- Job: close the sides and end of the long lobe on a mobile robot's body, and carry its controls.
- Datum: the body's centre, x out along the lobe, z up from the floor.
- Shelf below: top at z 425, with M4 clearance holes at x 307, y ±70.
- Deck above: underside at z 744, edge at x 364 and y ±150 with 25 mm corners, M4 countersunk holes at x 346, y ±70. The cover is to lie flush with this edge.
- Side panels: they end at x 226, with faces at y ±150.
- Two 22 mm stop buttons at x 295, z 699, one on each side; a 22 mm isolator at x 295, z 600, on the +y side.
- Four 5 mm lights on the end, at y ±10 and ±30, z 730.
- Load: a hand striking a stop button, about 50 N. Indoor use; people touch the edges.
- It comes off for service. Needed: 2 a year.

The cover has to wrap three sides, stay flush and come off with four screws, once the laptop's tray is off the upper two. One folded sheet does this without a seam or a press tool.

I use 2 mm 5052-H32, which folds without cracking. The blank is laser-cut with its holes, then the two upright corners are rolled to the deck's 25 mm radius. A 220 mm wide flange folds in at each end: the lower lies on the shelf, the upper under the deck. Each takes two M4 clinch nuts in 5.4 mm holes, because 2 mm of aluminium holds too little thread.

The side walls start at z 429, where the lower bend ends. Slots 2 mm wide beside the upper flange free that bend in the same way. Gaps of 0.5 mm to the deck and panels take up folding scatter. The rim is broken by 0.3 mm for hands.

The three holes for the stop buttons and the isolator are 22.3 mm, and the four for the lights 5.2 mm. Holes of 22 and 5 mm, the size of the threaded barrels that must pass them, would leave no play.

The model, in build123d:

```python
"""Long cover."""

import math
from collections import namedtuple
from functools import cache
from build123d import *

CUT = Mode.SUBTRACT
UP, DOWN, OUT, IN, LEFT, RIGHT = (0, 0, 1), (0, 0, -1), (1, 0, 0), (-1, 0, 0), (0, 1, 0), (0, -1, 0)
SIDES = (-1, 1)
PITCH = {2: 0.4, 2.5: 0.45, 3: 0.5, 4: 0.7, 5: 0.8, 6: 1, 8: 1.25}
EDGE_BREAK = 0.3  # on the cut edges that a hand meets; drawn only where no cutter or tumbler makes it
LOBE_HALF, SHEET, PLATE = 150, 2, 10
PANEL_EDGE = 226
SEAM = 0.5
LONG_FACE = 364
COVER_CORNER = 25
DECK_Z, DECK_T = 750, 6
SHELF_Z = 415
SHELF_TOP = SHELF_Z + PLATE
DECK_LOW = DECK_Z - DECK_T
FLANGE_HALF, LOW_FLANGE, TOP_FLANGE, COVER_SCREW_Y, LOW_SCREW, TOP_SCREW = 110, 70, 28, 70, 57, 18
LED_D = 5.2  # hole for a light's 5 mm barrel
LONG_LED_Y = (-30, -10, 10, 30)
LONG_LED_Z = 730
STOP_X, STOP_Z, STOP_D, ISOLATOR_Z = 295, 699, 22.3, 600  # STOP_D: hole for a 22 mm control


def outline(corners):
    """A polygon; a corner (x, y, r) is rounded."""
    with BuildSketch() as sketch:
        Polygon(*[c[:2] for c in corners], align=None)
        for x, y, r in (c for c in corners if len(c) == 3):
            fillet(sketch.vertices().sort_by_distance((x, y, 0))[0], r)
    return sketch.sketch


def rect(x0, x1, y0, y1, r=0):
    return outline([(x, y, r) if r else (x, y) for x, y in ((x0, y0), (x1, y0), (x1, y1), (x0, y1))])


def beside(path, by):
    """The path moved to its left; a corner's radius follows."""
    points = [Vector(*p[:2]) for p in path]
    normals = [Vector(0, 0, 1).cross(b - a).normalized() for a, b in zip(points, points[1:])]
    moved = []
    for p, corner, a, b in zip(points, path, [normals[0], *normals], [*normals, normals[-1]]):
        q = p + (a + b) * (by / (1 + a.dot(b)))
        moved.append((q.X, q.Y, *[r - math.copysign(1, a.cross(b).Z) * by for r in corner[2:]]))
    return moved


def band(path, t):
    """The section of a bent strip, about its middle line."""
    return outline(beside(path, -t / 2) + beside(path, t / 2)[::-1])


def along_x(sketch, x0, x1, mode=Mode.ADD):
    """Extrudes a sketch in (y, z)."""
    extrude(Plane.YZ.offset(x0) * sketch, x1 - x0, dir=OUT, mode=mode)


def along_y(sketch, y0, y1, mode=Mode.ADD):
    """Extrudes a sketch in (x, z)."""
    extrude(Plane.XZ.offset(-y0) * sketch, y1 - y0, dir=LEFT, mode=mode)


def along_z(sketch, z0, z1, mode=Mode.ADD):
    """Extrudes a sketch in (x, y)."""
    extrude(Plane.XY.offset(z0) * sketch, z1 - z0, dir=UP, mode=mode)


def spin(corners, place=Location(), mode=Mode.ADD):
    """Revolves a half section in (r, z) about the z of a place."""
    revolve(place * (Plane.XZ * outline(corners)), Axis(place.position, Plane(place).z_dir), mode=mode)


def axis_at(point, z, x=None):
    """A place whose z points along z."""
    return Plane(origin=point, z_dir=z, x_dir=x or (OUT if abs(z[0]) < 1e-6 else UP)).location


Hole = namedtuple("Hole", "at along d depth kind through head", defaults=("clear", True, None))


def pilot(hole):
    """Diameter and depth of the drilling that comes first."""
    d = {"tapped": round((hole.d - PITCH.get(hole.d, 0)) * 20) / 20, "reamed": round((hole.d - 0.2) * 20) / 20, "clear": hole.d}[hole.kind]
    return d, hole.depth + (0 if hole.through else {"tapped": 2 * PITCH.get(hole.d, 0), "reamed": 1, "clear": 0}[hole.kind])


def drill(holes):
    tools = []
    for hole in holes:
        r, (d, deep) = hole.d / 2, pilot(hole)
        if isinstance(hole.head, tuple):
            mouth = [(hole.head[0] / 2, 0), (hole.head[0] / 2, hole.head[1]), (r, hole.head[1])]
        else:
            mouth = [(hole.head / 2, 0), (r, hole.head / 2 - r)] if hole.head else [(r, 0)]
        step = [(d / 2, hole.depth), (d / 2, deep)] if deep > hole.depth else []
        section = [(0, 0), *mouth, (r, hole.depth), *step, (0, deep + (0 if hole.through else 0.3 * d))]
        tools.append(axis_at(hole.at, hole.along) * hole_solid(tuple(section)))
    add(tools, mode=CUT)


@cache
def hole_solid(section):
    with BuildPart() as solid:
        spin(section)
    return solid.part


PANEL_TOP = DECK_LOW - SEAM


def break_edges(sheet):
    """Takes the sharpness off a folded sheet's rim, on both of its sides."""
    rim = sheet.faces().filter_by(lambda face: 2 * face.area / face.outer_wire().length < SHEET)
    chamfer(rim.edges().filter_by(lambda edge: not math.isclose(edge.length, SHEET, abs_tol=0.01)), EDGE_BREAK)


COVER_LOW, RELIEF, CLINCH_D = SHELF_TOP + 2 * SHEET, (2, 6), 5.4
LONG_LEDS = [Hole((LONG_FACE, y, LONG_LED_Z), IN, LED_D, SHEET) for y in LONG_LED_Y]
STOPS = [Hole((STOP_X, s * LOBE_HALF, STOP_Z), (0, -s, 0), STOP_D, SHEET) for s in SIDES]
ISOLATORS = [Hole((STOP_X, LOBE_HALF, ISOLATOR_Z), RIGHT, STOP_D, SHEET)]


def cover_path(face):
    x, y, r = face - SHEET / 2, LOBE_HALF - SHEET / 2, COVER_CORNER - SHEET / 2
    return [(PANEL_EDGE + SEAM, -y), (x, -y, r), (x, y, r), (PANEL_EDGE + SEAM, y)]


def clinch_holes(face):
    return [Hole((face - back, s * COVER_SCREW_Y, z), along, CLINCH_D, SHEET) for back, z, along in ((LOW_SCREW, SHELF_TOP, UP), (TOP_SCREW, DECK_LOW, DOWN)) for s in SIDES]


face = LONG_FACE
holes = LONG_LEDS + STOPS + ISOLATORS

x, low, high, r = face - SHEET / 2, SHELF_TOP + SHEET / 2, DECK_LOW - SHEET / 2, 1.5 * SHEET
with BuildPart() as flanges:
    along_y(band([(face - LOW_FLANGE, low), (x, low, r), (x, high, r), (face - TOP_FLANGE, high)], SHEET), -FLANGE_HALF, FLANGE_HALF)
    break_edges(flanges)
with BuildPart() as cover:
    along_z(band(cover_path(face), SHEET), COVER_LOW, PANEL_TOP)
    break_edges(cover)
    along_x(rect(-FLANGE_HALF - RELIEF[0], FLANGE_HALF + RELIEF[0], DECK_LOW - RELIEF[1], DECK_LOW), face - SHEET, face, CUT)
    add(flanges.part)
    drill(holes + clinch_holes(face))

result = cover.part
```
